- Last gear of an electric car's reduction unit; it turns the differential. 500 a year.
- Datum: the differential's axis, z along it.
- Driving pinion: 21 teeth, module 3, 20° spur, face from z = -30 to 6, axis 127.5 mm away.
- Differential: a spigot of 119.96 mm from z = -30 to 12, and a flange 10 mm thick whose face is at z = -30. Sixteen M10 x 25 bolts, grade 10.9, come through it on a 146 mm circle.
- Peak torque 3,060 N m in both directions; 45 % of that continuously; up to 1,330 rpm.
- Room: case wall at radius 105; another gear turns beyond z = 16.
- Oil-splashed, -20 °C to hot running.
- Backlash in the mesh: 0.2 mm.

The centre distance fixes the tooth count: 2 × 127.5/3 - 21 = 64. The tip diameter is then 198 mm, which clears the case by 6 mm.

At peak the teeth carry 3,060/0.096 = 31.9 kN, so they need a hard skin on a tough core. I use 16MnCr5, turned from tube, hobbed, drilled, tapped and case-hardened. The threads are masked from the carbon, because a hard case would go right through them and leave them brittle. The 120 mm bore is ground afterwards, because it centres the wheel on the spigot. The 36 mm face matches the pinion.

Sixteen blind M10 threads face the flange, with 20 mm of thread for the bolts' 15 mm reach. Torque is 42 kN on the bolt circle. At 36 kN preload and friction 0.08, sixteen bolts hold 46 kN, while eight would hold only 23 kN and slip.

Some 14 mm of solid rim remains between the holes and the tooth roots. Each tooth is 0.1 mm thin, this wheel's half of the backlash.

The part in build123d (millimetres):

```python
"""Final wheel."""

import math
from collections import namedtuple
from build123d import *

Z = Vector(0, 0, 1)
Drilling = namedtuple("Drilling", "at along d depth tap sink", defaults=[0, 0])  # tap: the thread's depth; sink: the countersink's diameter


def turn_at(corners, k):
    """The ways back and on from a corner, and half the angle between them."""
    at = Vector(*corners[k][:2])
    back, on = ((Vector(*corners[(k + step) % len(corners)][:2]) - at) for step in (-1, 1))
    return back, on, max(min(math.radians(back.get_angle(on)), math.pi - 1e-6), 1e-6) / 2


def settled(corners):
    """Corners as (u, v, radius), with no radius larger than its sides allow."""
    out = []
    for k, c in enumerate(corners):
        back, on, half = turn_at(corners, k)
        out.append((c[0], c[1], min(c[2], 0.48 * min(back.length, on.length) * math.tan(half), 20000) if len(c) > 2 else 0))
    return out


def edges_round(corners):
    """The arcs and lines of an outline, in the order of its corners."""
    arcs, ends = [], []
    for k, (u, v, r) in enumerate(settled(corners)):
        back, on, half = turn_at(corners, k)
        at, back, on = Vector(u, v), back.normalized(), on.normalized()
        ends.append((at + back * (r / math.tan(half)), at + on * (r / math.tan(half))))
        if r:
            arcs.append(Edge.make_three_point_arc(ends[k][0], at + (back + on).normalized() * (r / math.sin(half) - r), ends[k][1]))
    return arcs + [Edge.make_line(ends[k - 1][1], ends[k][0]) for k in range(len(ends))]


def outline(corners):
    """A face through corners (u, v) or (u, v, radius)."""
    face = Face(Wire(edges_round(corners)))
    return face if face.normal_at().Z > 0 else -face


def oblong(u0, v0, u1, v1, r=0):
    return [(u0, v0, r), (u1, v0, r), (u1, v1, r), (u0, v1, r)]


def polar(radius, angle, about=(0, 0)):
    return about[0] + radius * math.cos(math.radians(angle)), about[1] + radius * math.sin(math.radians(angle))


def rod(d, start, end):
    return Solid.make_cylinder(d / 2, (Vector(end) - Vector(start)).length, Plane(start, z_dir=Vector(end) - Vector(start)))


PITCH = {3: 0.5, 4: 0.7, 5: 0.8, 6: 1, 8: 1.25, 10: 1.5, 12: 1.75, 14: 2, 16: 2, 20: 2.5, 22: 1.5}


def bored(hole):
    """What a drill, and a tap after it, take away."""
    at, along = Vector(hole.at), Vector(hole.along).normalized()
    if hole.sink:
        return rod(hole.d, at, at + along * hole.depth).fuse(Solid.make_cone(hole.sink / 2, 0, hole.sink / 2, Plane(at, z_dir=along)))
    if not hole.tap:
        return rod(hole.d, at, at + along * hole.depth)
    return rod(hole.d, at, at + along * hole.tap).fuse(rod(hole.d - PITCH[hole.d], at, at + along * hole.depth))


def drilled(piece, holes):
    with BuildPart() as part:
        add(piece)
        for hole in holes:
            add(bored(hole), mode=Mode.SUBTRACT)
    return part.part


def turned(profile, holes=()):
    """A piece revolved about z from corners (r, z) or (r, z, radius)."""
    with BuildPart() as part:
        revolve(Plane.XZ * outline(profile), Axis.Z)
    return drilled(part.part, holes)


def circle_of(count, d, start=0):
    return [polar(d / 2, start + 360 * k / count) for k in range(count)]


SECOND = (3, 21, 64)
SECOND_FACE = (-30, 6)
BACKLASH = 0.2


def toothed(module, teeth, low, high):
    """Involute teeth at 20 degrees, with one tooth on the x axis."""
    pitch_r = module * teeth / 2
    base, root, tip = pitch_r * math.cos(math.radians(20)), pitch_r - 1.25 * module, pitch_r + module
    involute = lambda r: math.degrees(math.tan(a := math.acos(min(base / r, 1))) - a)
    half = lambda r: math.degrees((math.pi * module - BACKLASH) / 4 / pitch_r) + involute(pitch_r) - involute(r)
    start = max(base, root)
    radii = [start + (tip - start) * f for f in (0, 0.15, 0.4, 0.7, 1)]
    edges = []
    for k in range(teeth):
        at = 360 * k / teeth
        edges += [Edge.make_spline([Vector(*polar(r, at + s * half(r))) for r in radii]) for s in (-1, 1)]
        edges += [Edge.make_line(polar(root, at + s * half(start)), polar(start, at + s * half(start))) for s in (-1, 1) if start > root]
        edges.append(Edge.make_three_point_arc(polar(tip, at - half(tip)), polar(tip, at), polar(tip, at + half(tip))))
        edges.append(Edge.make_three_point_arc(polar(root, at + half(start)), polar(root, at + 180 / teeth), polar(root, at + 360 / teeth - half(start))))
    return Solid.extrude(Plane.XY.offset(low) * Face(Wire(edges)), Z * (high - low))


tip_d = lambda module, teeth: module * (teeth + 2)
FINAL_WHEEL = oblong(60, SECOND_FACE[0], tip_d(SECOND[0], SECOND[2]) / 2, SECOND_FACE[1])
FINAL_BOLTS = circle_of(16, 146)
FINAL_HOLES = [Drilling((x, y, SECOND_FACE[0]), Z, 10, 26, 20) for x, y in FINAL_BOLTS]
profile = FINAL_WHEEL
module = SECOND[0]
teeth = SECOND[2]
face = SECOND_FACE
holes = FINAL_HOLES

with BuildPart() as gear:
    add(turned(profile, holes))
    add(rod(module * (teeth + 4), (0, 0, face[0]), (0, 0, face[1])).cut(toothed(module, teeth, face[0] - 1, face[1] + 1)), mode=Mode.SUBTRACT)

result = gear.part
```
